A 320 kg robot arm turns on this pedestal, which takes in its cables from behind. Datum: turning axis at the floor; x forward, y left, z up; mm.

- Floor: four M16 bolts, 300 square.
- Reducer carrier: 260 diameter, face at z 82, nine M16 from below on a 220 circle. Its grease port, radius 115 at 140°, drains outside.
- A 347 flange turns above, with a tooth down to z 80, 143 to 171 from the axis; a 436 rim passes at z 172, its 6 wide zero notch at y 217.
- Cable tube on the axis: 70 diameter, 100 flange held up against z 61 by four M5 on a 90 circle.
- Connector box at x −200: four M6, 164 × 44 about z 62.5; cable way 140 wide.
- Protective earth at x −200: one M6, y −50, z 86.
- Cable bracket at x −200: two M6, y ±14, z 69.
- Stop bar, 140 wide, at y 230: two M12, x ±56, z 94. Its 20 thick finger reaches in to y 146 from z 78 up.
- Loads: 1.7 kN m overturning at rest, 3 kN m twist, 60 kN sideways on the finger.
- 300 a year.

The pedestal is a stiff pot with a deck across it, which suits a sand casting in ductile iron. Only seats, faces and holes are machined.

- The foot is 386 mm square and 26 mm thick, so the bolts stand outside the drum's round.
- The deck is 16 mm thick. It rises to a boss at z 86, where a register 4 mm deep places the carrier. The nine screws go in from the hollow below.
- The drum's bore widens from 356 to 360 mm and clears the turning flange by 5 mm or more a side. Its wall, where thinnest, is about 10 mm at the rim and 13 mm at the deck. The rim ends at z 170, 2 mm under the one that turns.
- The stop's finger enters through an 80 × 30 mm window. Outside, the bar lies in a slot 10 mm deep, whose ends take the sideways force off the two screws.
- A radial drilling meets the grease port and ends in a plug outside.

CAD program (CadQuery, mm):

```python
"""Base."""

import math
import cadquery as cq


def polar(r, degrees):
    return r * math.cos(math.radians(degrees)), r * math.sin(math.radians(degrees))


def ring(circle_d, count, first=0):
    return [polar(circle_d / 2, first + 360 * k / count) for k in range(count)]


def square(u, v):
    return [(u / 2, v / 2), (-u / 2, v / 2), (-u / 2, -v / 2), (u / 2, -v / 2)]


PITCH = {5: 0.8, 6: 1, 10: 1, 12: 1.75}  # the M10 plug is fine
DRAFT = 1
LEAD_IN = 0.5
LOOSE = 0.13
PLUG_D = 10
PLUG_BOSS_D = 22
GREASE_WAY_D = 8.5
DRILL_POINT = 140
NOTCH_W = 6  # at zero a 6 mm gauge pin lies in the notches on both sides of the joint
J1_PORT_R = 115
J1_PORT_AT = 140
PORT_RING_D = 16
O_RING_CORD = 3
O_RING_GROOVE = (4, 2.4)
CARRIER_RING_D = 84
CARRIER_SEAT_D = 260.15  # the milled seat that only places the reducer's carrier
J1_SEAL_D = 70
FOOT, FOOT_T, FOOT_R = 386, 26, 40
DATUM, DATUM_H, SIDE_DATUM_X, FRONT_DATUM_W = 199, 20, (-142, 92), 156
DRUM_D, DRUM_H, DRUM_BORE, DRUM_TAPER = 392, 170, 360, 2  # the sides of the foot run up it as four flats
DECK_Z, DECK_TOP, DECK_BOSS_D, DECK_BOSS_Z, J1_Z, CELLAR_D = 60, 76, 280, 86, 82, 352
DUCT_X, DUCT_W, DUCT_FLOOR = -200, 140, 10
BOX_W = 198
BOX_Z = (4, 121)
BOX_MID = sum(BOX_Z) / 2
DRAIN_R, DRAIN_Z = 195, 66  # J1's grease leaves under the reducer
STOP_Z = 78
STOP_TIP = 146
STOP_SEAT_Y = 230
STOP_BAR = (140, 40, 32)
STOP_BOSS, STOP_BOSS_Y, STOP_WINDOW = (-84, 84, 64, 114), 240, (-40, 40, 73, 103)
RIM_D = 436
ZERO_PAD_W = 18


def boss(u0, u1, v0, v1, z, height, corner=0, edge=0):
    """A drafted extrusion with its far edge rounded."""
    sketch = cq.Sketch().rect(u1 - u0, v1 - v0)
    if corner:
        sketch = sketch.vertices().fillet(corner)
    body = (
        cq.Workplane("XY", origin=((u0 + u1) / 2, (v0 + v1) / 2, z))
        .placeSketch(sketch)
        .extrude(height, taper=DRAFT)
    )
    return body.faces(">Z").edges().fillet(edge) if edge else body


def block(x0, x1, y0, y1, z0, z1):
    return cq.Workplane("XY", origin=(x0, y0, z0)).box(x1 - x0, y1 - y0, z1 - z0, centered=False)


def spin(*corners):
    """Revolves corners (radius, height) about Z."""
    return cq.Workplane("XZ").polyline(corners).close().revolve(360, (0, 0, 0), (0, 1, 0))


def o_ring_groove(bore_d):
    width, depth = O_RING_GROOVE
    r = (bore_d + O_RING_CORD - width) / 2
    return spin((r, 0), (r + width, 0), (r + width, -depth), (r, -depth))


def clearance_hole(d, depth, sink_d, sink_depth):
    r, sink_r = d / 2, sink_d / 2
    return spin(
        (0, 1), (sink_r, 1), (sink_r, -sink_depth), (r, -sink_depth), (r, -depth - 0.5), (0, -depth - 0.5)
    )


def blind_hole(d, depth):
    point = d / 2 / math.tan(math.radians(DRILL_POINT / 2))
    return spin((0, 1), (d / 2, 1), (d / 2, -depth), (0, -depth - point))


def tapped_hole(d, depth):
    core = (d - PITCH[d]) / 2
    drill_depth = depth + 3 * PITCH[d]
    point = core / math.tan(math.radians(DRILL_POINT / 2))
    return spin(
        (0, 1), (d / 2, 1), (d / 2, -depth), (core, -depth), (core, -drill_depth), (0, -drill_depth - point)
    )


def place(cutter, plane, at=((0, 0),)):
    """Copies of a cutter at points of a face, whose normal points out of the metal."""
    shape = cutter.val()
    return cq.Workplane(plane).pushPoints(at).eachpoint(lambda loc: shape.moved(loc), True)


def on_duct(y, z):
    return cq.Plane((DUCT_X, y, z), (0, 1, 0), (-1, 0, 0))


def under_deck(z):
    return cq.Plane((0, 0, z), (1, 0, 0), (0, 0, -1))


# drum, foot and datums
half = (FOOT - 1) / 2
base = (
    cq.Workplane("XY", origin=(0, 0, 5))
    .circle(DRUM_D / 2)
    .extrude(DRUM_H - 5, taper=DRUM_TAPER)
    .intersect(boss(-half, half, -half, half, 0, DRUM_H + 5))
    .union(boss(-FOOT / 2, FOOT / 2, -FOOT / 2, FOOT / 2, 0, FOOT_T, FOOT_R, 3))
    .union(block(*SIDE_DATUM_X, -DATUM, DATUM, 0, DATUM_H))
    .union(block(0, DATUM, -FRONT_DATUM_W / 2, FRONT_DATUM_W / 2, 0, DATUM_H))
)

# connection box
base = base.union(boss(DUCT_X - 10, -120, -BOX_W / 2 - 1, BOX_W / 2 + 1, 0, BOX_Z[1], edge=3))
base = base.cut(block(DUCT_X - 20, DUCT_X, -200, 200, -200, 200))

# stop boss and zero pad
left, right, under, top = STOP_BOSS
bar_w = STOP_BAR[0] + LOOSE
base = (
    base.union(boss(left, right, 150, STOP_BOSS_Y, under, top - under, 5, 3))
    .cut(block(-bar_w / 2, bar_w / 2, STOP_SEAT_Y, STOP_BOSS_Y + 1, under, top))
    .union(
        boss(-ZERO_PAD_W / 2, ZERO_PAD_W / 2, DRUM_BORE / 2, RIM_D / 2 + 1, top - 1, DRUM_H - top + 1, 3)
    )
)

# inside of the drum, above and below the deck
r = DRUM_BORE / 2
drum_section = (
    cq.Sketch()
    .polygon(
        [
            (0, DECK_BOSS_Z),
            (0, DRUM_H + 4),
            (r, DRUM_H + 4),
            (r - 2, DECK_TOP),
            (DECK_BOSS_D / 2 + 0.5, DECK_TOP),
            (DECK_BOSS_D / 2, DECK_BOSS_Z),
            (0, DECK_BOSS_Z),
        ]
    )
    .vertices(cq.selectors.NearestToPointSelector((DECK_BOSS_D / 2 + 0.5, DECK_TOP, 0)))
    .fillet(4)
    .reset()
    .vertices(cq.selectors.NearestToPointSelector((r - 2, DECK_TOP, 0)))
    .fillet(8)
    .reset()
)
base = base.cut(cq.Workplane("XZ").placeSketch(drum_section).revolve(360, (0, 0, 0), (0, 1, 0)))
cellar = (
    cq.Workplane("XY", origin=(0, 0, -5))
    .circle(CELLAR_D / 2)
    .extrude(DECK_Z + 5)
    .faces(">Z")
    .edges()
    .fillet(8)
)
base = base.cut(cellar)

# cable duct
base = base.cut(
    block(DUCT_X - 10, DUCT_X + 60, -DUCT_W / 2, DUCT_W / 2, DUCT_FLOOR, DECK_Z - 2).edges("|X").fillet(10)
)

# grease drain boss
drain_face = cq.Plane((*polar(DRAIN_R, J1_PORT_AT), DRAIN_Z), (0, 0, 1), (*polar(1, J1_PORT_AT), 0))
base = base.union(
    cq.Workplane(drain_face).workplane(offset=-10).circle(PLUG_BOSS_D / 2).extrude(J1_PORT_R - DRAIN_R)
)

# stop window
base = base.cut(
    block(*STOP_WINDOW[:2], STOP_TIP - 4, STOP_BOSS_Y - 4, *STOP_WINDOW[2:]).edges("|Y").fillet(4)
)

# reducer seat and seal bore, with a lead-in at each step
seat_r, seal_r = CARRIER_SEAT_D / 2, J1_SEAL_D / 2
base = base.cut(
    spin(
        (0, DECK_BOSS_Z + 0.5),
        (seat_r + LEAD_IN, DECK_BOSS_Z + 0.5),
        (seat_r + LEAD_IN, DECK_BOSS_Z),
        (seat_r, DECK_BOSS_Z - LEAD_IN),
        (seat_r, J1_Z),
        (seal_r + LEAD_IN, J1_Z),
        (seal_r, J1_Z - LEAD_IN),
        (seal_r, DECK_Z - 0.5),
        (0, DECK_Z - 0.5),
    )
)

# tube seat, with the step where a flange squeezes the O-ring round its spigot
tube_r, step_r = 104 / 2, J1_SEAL_D / 2 + O_RING_GROOVE[0]
step_z = DECK_Z + 1 + O_RING_GROOVE[1]
base = base.cut(
    spin(
        (0, DECK_Z - 0.5),
        (tube_r + LEAD_IN, DECK_Z - 0.5),
        (tube_r + LEAD_IN, DECK_Z),
        (tube_r, DECK_Z + LEAD_IN),
        (tube_r, DECK_Z + 1),
        (step_r + LEAD_IN, DECK_Z + 1),
        (step_r, DECK_Z + 1 + LEAD_IN),
        (step_r, step_z),
        (0, step_z),
    )
)

# O-ring grooves
port_face = cq.Plane((*polar(J1_PORT_R, J1_PORT_AT), J1_Z), (1, 0, 0), (0, 0, 1))
base = base.cut(o_ring_groove(CARRIER_RING_D).translate((0, 0, J1_Z)))
base = base.cut(place(o_ring_groove(PORT_RING_D), port_face))

# holes
foot_face = cq.Plane((0, 0, FOOT_T), (1, 0, 0), (0, 0, 1))
stop_face = cq.Plane((0, STOP_SEAT_Y, STOP_Z + STOP_BAR[2] / 2), (1, 0, 0), (0, 1, 0))
base = (
    base.cut(place(clearance_hole(18, FOOT_T, 32, 5), foot_face, square(300, 300)))
    .cut(place(clearance_hole(17.5, J1_Z - DECK_Z, 26, 1), under_deck(DECK_Z), ring(220, 9)))
    .cut(place(tapped_hole(5, 11), under_deck(DECK_Z + 1), ring(90, 4, 45)))
    .cut(place(tapped_hole(6, 13), on_duct(0, BOX_MID), square(164, 44)))
    .cut(place(tapped_hole(6, 12), on_duct(-50, 86)))
    .cut(place(tapped_hole(PLUG_D, 12), drain_face))
    .cut(place(blind_hole(GREASE_WAY_D, DRAIN_R - J1_PORT_R), drain_face))
    .cut(place(blind_hole(10, J1_Z - DRAIN_Z + 4.5), port_face))
    .cut(place(tapped_hole(6, 13), on_duct(0, 69), ring(28, 2)))
    .cut(place(tapped_hole(12, 24), stop_face, ring(112, 2)))
)

# round-bottomed zero notch, open at the rim
base = base.cut(
    cq.Workplane("XY", origin=(0, RIM_D / 2 + 3, DRUM_H - 10)).slot2D(8 + NOTCH_W, NOTCH_W, 90).extrude(10)
)

result = base
```
